Between the two turning pads of a window cleaning robot, at each flank, hangs a unit that feels the window frame; this is its body, 120,000 a year. Zero is the glass at the robot's centre, y toward the flank, in mm: the pads have a radius of 72.5 round x ±73.5 and are 13 high, and the body's flat underside lies at z 22, with screws at (±11.5, 42.5). A bumper slides 2.5 inward along y on a face at about z 19 and needs a stop at both ends. Inside lie a microswitch, 5.8 thick, on z 8 with two 2 mm holes 6.5 apart at y 47, and two coil springs, 4 across and 11 long when free, along y at x ±12.9, z 12.5, held at 7.5 from y 48. Wet glass passes below.

The pads leave a wedge-shaped gap, so the housing is a wedge too: 15 mm wide at y 35 and 34 mm toward the flank. It keeps at least 1.5 mm from the turning cloth. It is a moulded ABS tray with 1.6 mm walls, open toward the body, so that switch, springs and bumper all drop in from one side.

Two pins hold the switch by its holes. Each spring lies in its own pocket, between a square seat and a slotted end wall. The pocket keeps it compressed to under 8 mm even before the bumper is in, and the bumper reaches it through the slot. The seat is needed because the housing's own wall is slanted there.

A step at y 50 stops the bumper's inward travel, and the front wall stops it outward. A raised skid under the floor ends 2 mm above the glass, so only a small face of the housing can touch the glass.

The model, in CadQuery:

```python
"""Sensor housing."""

import math
import cadquery as cq

SIDES = (-1, 1)
DRAFT, RIB_DRAFT, PIN_DRAFT, SHUT_OFF = 1, 0.7, 0.55, 3
SMALL_CLEAR = 2.6
LUG = 2
UNDERSIDE = 22
HOUSING_W, HOUSING_Y, HOUSING_Z, HOUSING_R, HOUSING_WALL = 34, (35, 62.5), 3, 7, 1.6
HOUSING_BLEND, SKID_H = 1.2, 1
HOUSING_SCREWS = [(s * 11.5, 42.5) for s in SIDES]
BUMPER_BACK = 52.5
BUMPER_Z = (19, 21.7)
BUMPER_TRAVEL = 2.5
SWITCH_Y = 47
SWITCH_Z = 8
SWITCH_HOLES = 3.25
SWITCH_T = 5.8
PUSHER_Y = 55.5
SPRING_X = 12.9
SPRING_Y = 48
SPRING_Z = 12.5
SPRING_D = 4
BLADE_T, POCKET_END = 1.6, (PUSHER_Y + 0.1, PUSHER_Y + 1.6)  # each spring lies preloaded in a pocket, whose end a blade of the bumper passes


def slope(angle):
    return math.tan(math.radians(angle))


def both_sides(points):
    """Half an outline, completed about its upright axis."""
    return [*points, *((-x, y) for x, y in reversed(points))]


def pegs(places, root, tip, d, draft=RIB_DRAFT):
    """Round bosses or cored holes, d across at the tip and wider at the root."""
    wide = d + 2 * abs(tip - root) * slope(draft)
    low, high = (wide, d) if tip > root else (d, wide)
    peg = cq.Solid.makeCone(low / 2, high / 2, abs(tip - root))
    return (
        cq.Workplane("XY", origin=(0, 0, min(root, tip)))
        .pushPoints(places)
        .eachpoint(lambda place: peg.moved(place))
    )


def ribs(x, y, root, tip, draft=RIB_DRAFT):
    """A drafted block over the ranges x and y."""
    return (
        cq.Workplane("XY", origin=(sum(x) / 2, sum(y) / 2, root))
        .rect(abs(x[1] - x[0]), abs(y[1] - y[0]))
        .extrude(tip - root, taper=draft)
    )


def housing_body(wall):
    """The sensor housing's skin, or the room a wall further in."""
    half, (back, front), low, top = HOUSING_W / 2 - wall, HOUSING_Y, HOUSING_Z + wall, UNDERSIDE
    section = (
        cq.Workplane("XZ")
        .polyline(both_sides([(half - 0.3, low), (half, top)]))
        .close()
        .extrude(-front - 1)
        .edges("|Y and <Z")
        .fillet(HOUSING_R - wall)
    )
    slant = (
        cq.Workplane("YZ")
        .polyline([(45 + wall / 4, low), (back - 2, low + 6 + wall / 8), (back - 2, 0), (45, 0)])
        .close()
        .extrude(half + 1, both=True)
    )
    body = (
        cq.Workplane("XY", origin=(0, 0, top))
        .polyline(both_sides([(7.5 - wall / 2, back + wall), (half + 1, 49.7 + wall / 2), (half + 1, front - wall)]))
        .close()
        .extrude(low - 1 - top, taper=DRAFT)
        .intersect(section)
        .cut(slant)
    )
    if not wall:
        body = body.faces(">Y").edges("not >Z").fillet(HOUSING_BLEND)
    return body.cut(pegs(HOUSING_SCREWS, 0, top - (0 if wall else LUG), 6.2 + 2 * wall))


def bumper_track():
    """The bumper slides on this step, and its back wall is the inner stop."""
    return ribs((-HOUSING_W, HOUSING_W), (BUMPER_BACK - BUMPER_TRAVEL, HOUSING_Y[1] + 5), BUMPER_Z[0] - 0.2, UNDERSIDE, draft=-SHUT_OFF)


floor = HOUSING_Z + HOUSING_WALL
pins = [(s * SWITCH_HOLES, SWITCH_Y) for s in SIDES]
room = (
    housing_body(HOUSING_WALL)
    .cut(pegs(pins, floor - 1, SWITCH_Z, 3.4))
    .cut(pegs(pins, SWITCH_Z, SWITCH_Z + SWITCH_T - 0.8, 1.85, PIN_DRAFT))
)
for s in SIDES:  # a seat, a bed, a fence and a slotted end for each spring
    across, top, slot = (s * (SPRING_X - 3.6), s * (SPRING_X + 4)), SPRING_Z + 3, BLADE_T / 2 + 0.2
    room = (
        room
        .union(ribs((s * SPRING_X, s * (SPRING_X + SPRING_D / 2 + 0.3)), (SPRING_Y - 0.2, SPRING_Y + 2), UNDERSIDE, SPRING_Z - SPRING_D / 2))  # squares the seat in the slanted wall
        .cut(ribs(across, (SPRING_Y - 2.4, SPRING_Y + 0.1), floor - 1, top))
        .cut(ribs(across, (SPRING_Y + 2, SPRING_Y + 3.4), floor - 1, SPRING_Z - SPRING_D / 2 - 0.05))
        .cut(ribs((s * (SPRING_X - 3.6), s * (SPRING_X - 2.1)), (SPRING_Y - 1, POCKET_END[1]), floor - 1, top))
        .cut(ribs(across, POCKET_END, floor - 1, top))
        .union(ribs((s * (SPRING_X - slot), s * (SPRING_X + slot)), (POCKET_END[0] - 0.5, POCKET_END[1] + 0.5), top, SWITCH_Z + 1.5))
    )

skid = (
    cq.Workplane("XY", origin=(0, 0, HOUSING_Z + 0.2))
    .polyline(both_sides([(5.3, 59.2), (5.3, 47.3), (7.3, 47.3), (7.3, 61.2)]))
    .close()
    .extrude(-SKID_H - 0.2)
    .edges("|Z and >Y")
    .fillet(1.5)
    .faces("<Z")
    .edges()
    .chamfer(0.4)
)

lugs = cq.Workplane("XY", origin=(0, 0, UNDERSIDE - LUG)).pushPoints(HOUSING_SCREWS)
housing = (
    housing_body(0)
    .union(skid)
    .union(lugs.circle(8.4 / 2).extrude(LUG))
    .cut(room)
    .cut(
        cq.Workplane("XY", origin=(0, 0, UNDERSIDE - LUG))
        .pushPoints(HOUSING_SCREWS)
        .circle(SMALL_CLEAR / 2)
        .extrude(LUG)
    )
    .cut(bumper_track())
)

result = housing
```
